Design the rear cover of a small robot servo. It closes the case over motor and board, and carries the free arm of the limb's bracket. Its datum is the outer shoulder where the screw heads bear; "in" is toward the seam.

- Seam 7 mm in, on a case 43.9 x 22.9 mm there. The case's lip is 41.3 x 20.3 and 1.2 high, with ribs to 41.7 x 20.7.
- Four 2 mm screws on 40 x 19; brackets bear on 7 mm pads round them. The rest, except under the bearing, may stand 2 mm proud.
- Flanged bearing 6 x 10 x 3, flange 11.2 x 0.6, centred 11.5 mm from the middle toward the lead. The flange's outer face lies 2.9 mm out. Load 34 N. A 2.6 x 6 screw with washer retains it.
- Motor can 18 mm across, 8.5 mm from the middle the other way, ends 1.1 mm in; its 12 mm cap ends 0.3 mm in.
- Board's rear face 2.2 mm in, edges at 9.9 mm from the centre line; it must not lift.
- Lead neck 5.5 x 3.4, centred on the seam.
- Label 10.6 along the case, 14.4 across and 0.15 thick, sunk in the outer face, 8.7 mm from the middle away from the lead.
- 20,000 a year.

Most of the shape follows from the motor, whose can ends only 1.1 mm inside the shoulder. A 1.5 mm raised panel makes room for its cap, and the inner ledge is thinned to 0.8 mm behind the can, leaving 0.3 mm of air.

The bearing sits on a stub moulded in one with the cover, in PA6-GF30. With 34 N at 1.8 mm from the root, 61 N mm / 20.5 mm³ gives 3 MPa, so no metal pin is needed. A pedestal 6.8 mm across and 0.8 high bears on the inner ring only, and the turning flange clears the panel. Six crush ribs hold the ring until the screw goes into the 2.1 mm hole.

Four pads reach to 0.3 mm from the board and keep it from lifting. The lead's notch is half in this piece, 5.3 mm wide and 1.5 deep, so closing the cover squeezes the neck.

The part in FreeCAD (millimetres):

```python
"""Rear cover. Drawn with its panel up: z = 0 is the shoulder, and the seam lies below."""

import math
import FreeCAD as App
import Part
from FreeCAD import Vector

LENGTH = 44
WIDTH = 23
REAR_SEAM, FRONT_SEAM = 7, 12
CORNER_R, EDGE_R, SEAM_BREAK = 1, 0.4, 0.12
DRAFT = 0.6
WALL = 1.2
LEAD_IN = 0.3
SCREW_X, SCREW_Y = 40, 19  # pitch of the corner screws, which also take a body bracket
CLEAR_D = 2.2
SCREW_BOSS_R, ROOM_R = 2, 0.5
PANEL_L, PANEL_W, PANEL_H, PANEL_DRAFT = 39.6, 17.8, 1.5, 8
SCALLOP_R, PANEL_CORNER_R, PANEL_EDGE_R = 4, 0.6, 0.3
LABEL_X, LABEL_L, LABEL_W, LABEL_R = -8.7, 10.6, 14.4, 1
RECESS = 0.2
RECESS_GAP = 0.2
RIB = 0.9
TAPER = 0.05
LIP = 0.9
LIP_PLAY = 0.1
DECK = 14.5  # far side of the case's inner deck, measured in from the shoulder; the motor seats on its near side
UNDER_DECK = DECK - WALL
# gears: module, teeth
MOTOR_PINION, WHEEL_1 = (0.3, 10), (0.3, 50)
PINION_3, OUTPUT_WHEEL = (0.4, 13), (0.4, 42)
OUTPUT_X = 11.5
CENTRE_X = OUTPUT_X - PINION_3[0] * (PINION_3[1] + OUTPUT_WHEEL[1]) / 2
MOTOR_X = CENTRE_X - MOTOR_PINION[0] * (MOTOR_PINION[1] + WHEEL_1[1]) / 2
IDLER_BORE, IDLER_WIDTH = 6, 3
CRUSH_RIBS, CRUSH_R = 6, 0.25  # ribs grip the rings, and give way before a ring is strained
STUB_CRUSH = 0.2
SEAT_PLAY = 0.04  # on the diameter, between the ribs
PEDESTAL_D, PEDESTAL_H, STUB_HOLE_D, STUB_HOLE_L = 6.8, 0.8, 2.1, 6  # the hole takes the kit's 2.6 x 6 screw and washer, which retain the idler
STUB_BREAK = 0.2
MOTOR_D = 18
MOTOR_CAN_L = 12.2
MOTOR_ROOM = 0.3
BOARD_Z = 2.2
BOARD_PLAY = 0.3
BOARD_RIB_Y = 8.3
PAD_W = 1.2
PAD_L = 2.4
BOARD_RIBS = [(2, 1), (15.6, 1), (3.5, -1), (14, -1)]  # x and side of the case's ribs that the board lies on; the cover's pads stand opposite them
NOTCH_W, NOTCH_H, NOTCH_DRAFT = 5.3, 3, 5
RELIEF_FLANGE = 0.9
SLOPE = math.tan(math.radians(DRAFT))
REAR_INSET = (FRONT_SEAM - REAR_SEAM) * SLOPE  # the middle case's draft runs on over the rear cover
INNER_WALL = WALL + LIP_PLAY + LIP  # from the outside to the middle case's room


def corners():
    return [(x, y) for x in (-SCREW_X / 2, SCREW_X / 2) for y in (-SCREW_Y / 2, SCREW_Y / 2)]


# An outline is a list of the arcs in its +x +y quarter, anticlockwise round the outline:
# centre x, centre y, radius, start angle, end angle. Hollow arcs run clockwise.


def rounded_rectangle(length, width, radius):
    return [(length / 2 - radius, width / 2 - radius, radius, 0, 90)]


def case_outline(inset=0):
    return rounded_rectangle(LENGTH - 2 * inset, WIDTH - 2 * inset, CORNER_R - inset)


def room_outline(inset):
    """What lies so far inside the case's faces, cut back round the four screw bosses."""
    radius = SCREW_BOSS_R + inset - WALL
    x, y = SCREW_X / 2, SCREW_Y / 2
    return [
        (LENGTH / 2 - inset - ROOM_R, y - radius - ROOM_R, ROOM_R, 0, 90),
        (x, y, radius, 270, 180),
        (x - radius - ROOM_R, WIDTH / 2 - inset - ROOM_R, ROOM_R, 0, 90),
    ]


def panel_outline(inset=0):
    x, y = SCREW_X / 2, SCREW_Y / 2
    radius = SCALLOP_R + inset
    reach = radius + PANEL_CORNER_R
    # centres of the roundings at the two ends of the scallop
    x1 = PANEL_L / 2 - inset - PANEL_CORNER_R
    y1 = y - math.sqrt(reach ** 2 - (x - x1) ** 2)
    y2 = PANEL_W / 2 - inset - PANEL_CORNER_R
    x2 = x - math.sqrt(reach ** 2 - (y - y2) ** 2)
    a1 = math.degrees(math.atan2(y - y1, x - x1))
    a2 = math.degrees(math.atan2(y - y2, x - x2))
    return [
        (x1, y1, PANEL_CORNER_R, 0, a1),
        (x, y, radius, a1 + 180, a2 + 180),
        (x2, y2, PANEL_CORNER_R, a2, 90),
    ]


def outline_wire(outline, z, inset=0):
    """The whole outline as a wire at a level, moved inward by the inset."""
    ring = list(outline)
    ring += [(-x, y, r, 180 - b, 180 - a) for x, y, r, a, b in reversed(outline)]
    ring += [(-x, -y, r, 180 + a, 180 + b) for x, y, r, a, b in outline]
    ring += [(x, -y, r, -b, -a) for x, y, r, a, b in reversed(outline)]
    arcs = []
    for x, y, r, a, b in ring:
        r = r - inset if b > a else r + inset
        angles = [math.radians(t) for t in (a, (a + b) / 2, b)]
        arcs.append([Vector(x + r * math.cos(t), y + r * math.sin(t), z) for t in angles])
    edges = []
    last = arcs[-1][2]
    for start, middle, end in arcs:
        if last.distanceToPoint(start) > 1e-6:
            edges.append(Part.LineSegment(last, start).toShape())
        edges.append(Part.Arc(start, middle, end).toShape())
        last = end
    return Part.Wire(edges)


def drafted(outline, start, end, angle=DRAFT, rounded=0):
    """The outline extruded from one level to another, narrowing as it goes; its upper edge may be rounded."""
    inset = (end - start) * math.tan(math.radians(angle))
    body = Part.makeLoft([outline_wire(outline, start), outline_wire(outline, end, inset)], True, True)
    if rounded:
        body = body.makeFillet(rounded, [e for e in body.Edges if e.CenterOfMass.z > end - 0.01])
    return body


def shell(seam, shoulder, inset=0):
    """An open box with a raised panel and a label recess: the body of the cover."""
    box = drafted(case_outline(inset), seam, shoulder, rounded=EDGE_R)
    box = box.makeChamfer(SEAM_BREAK, [e for e in box.Edges if e.CenterOfMass.z < seam + 0.01])
    box = box.fuse(drafted(panel_outline(), shoulder, shoulder + PANEL_H, PANEL_DRAFT, PANEL_EDGE_R)).removeSplitter()
    foot = [
        e for e in box.Edges
        if abs(e.CenterOfMass.z - shoulder) < 0.01
        and abs(e.CenterOfMass.x) < PANEL_L / 2 + 0.1
        and abs(e.CenterOfMass.y) < PANEL_W / 2 + 0.1
    ]
    box = box.makeFillet(PANEL_EDGE_R, foot)
    label = rounded_rectangle(LABEL_L + 2 * RECESS_GAP, LABEL_W + 2 * RECESS_GAP, LABEL_R + RECESS_GAP)
    recess = Part.Face(outline_wire(label, shoulder + PANEL_H)).extrude(Vector(0, 0, -RECESS))
    box = box.cut(recess.translated(Vector(LABEL_X, 0, 0)))
    box = box.cut(drafted(room_outline(WALL + inset), seam, shoulder - WALL, rounded=PANEL_EDGE_R))
    box = box.cut(drafted(panel_outline(WALL), shoulder - WALL, shoulder - WALL + PANEL_H, PANEL_DRAFT, PANEL_EDGE_R))
    return box


def crush_ribs(crest_d, length, inward, count=CRUSH_RIBS):
    """Round ribs along Z from z = 0, whose crests lie on a diameter: in a seat if they point inward, or on a stub."""
    radius = crest_d / 2 + (CRUSH_R if inward else -CRUSH_R)
    angles = [2 * math.pi * i / count for i in range(count)]
    return [Part.makeCylinder(CRUSH_R, length, Vector(radius * math.cos(a), radius * math.sin(a), 0)) for a in angles]


def notch(start=LENGTH / 2 - INNER_WALL - RELIEF_FLANGE, end=LENGTH / 2 + WALL, oversize=0):
    """The notch for the strain relief along X, half in the middle case and half in the rear cover, about z = 0."""
    height = NOTCH_H / 2 + oversize
    wide = (NOTCH_W + oversize) / 2
    narrow = wide - height * math.tan(math.radians(NOTCH_DRAFT))
    points = [(wide, 0), (narrow, height), (-narrow, height), (-wide, 0), (-narrow, -height), (narrow, -height), (wide, 0)]
    profile = Part.makePolygon([Vector(start, y, z) for y, z in points])
    return Part.Face(profile).extrude(Vector(end - start, 0, 0))


cover = shell(-REAR_SEAM, 0, REAR_INSET)

stub_top = PANEL_H + PEDESTAL_H + IDLER_WIDTH
pedestal = Part.makeCone(PEDESTAL_D / 2 + TAPER, PEDESTAL_D / 2, PEDESTAL_H, Vector(OUTPUT_X, 0, PANEL_H))
stub = Part.makeCylinder((IDLER_BORE - SEAT_PLAY) / 2, PEDESTAL_H + IDLER_WIDTH, Vector(OUTPUT_X, 0, PANEL_H))
stub = stub.makeChamfer(STUB_BREAK, [e for e in stub.Edges if e.CenterOfMass.z > stub_top - 0.01])
cover = cover.fuse(pedestal).fuse(stub).removeSplitter()
for rib in crush_ribs(IDLER_BORE + STUB_CRUSH, IDLER_WIDTH - 2 * LEAD_IN, inward=False):
    cover = cover.fuse(rib.translated(Vector(OUTPUT_X, 0, PANEL_H + PEDESTAL_H)))
boss = Part.makeCone(STUB_HOLE_D / 2 + RIB, STUB_HOLE_D / 2 + RIB + 2 * TAPER, PANEL_H, Vector(OUTPUT_X, 0, -WALL))
cover = cover.fuse(boss).removeSplitter()
cover = cover.cut(Part.makeCylinder(STUB_HOLE_D / 2, STUB_HOLE_L, Vector(OUTPUT_X, 0, stub_top - STUB_HOLE_L)))

# pads that trap the board
pad_h = BOARD_Z - BOARD_PLAY - WALL
for x, way in BOARD_RIBS:
    y = -way * (BOARD_RIB_Y + PAD_L / 2)
    cover = cover.fuse(Part.makeBox(PAD_W, PAD_L, pad_h, Vector(x - PAD_W / 2, y - PAD_L / 2, -WALL - pad_h)))
cover = cover.removeSplitter()

# the ledge is cut back behind the motor's can
can_room = WALL + MOTOR_ROOM + MOTOR_CAN_L - UNDER_DECK
cover = cover.cut(Part.makeCylinder(MOTOR_D / 2 + MOTOR_ROOM, can_room, Vector(MOTOR_X, 0, -WALL)))

for x, y in corners():
    cover = cover.cut(Part.makeCylinder(CLEAR_D / 2, REAR_SEAM + 2, Vector(x, y, -REAR_SEAM - 1)))
cover = cover.cut(notch().translated(Vector(0, 0, -REAR_SEAM)))

result = cover.removeSplitter()
Part.show(result)
```
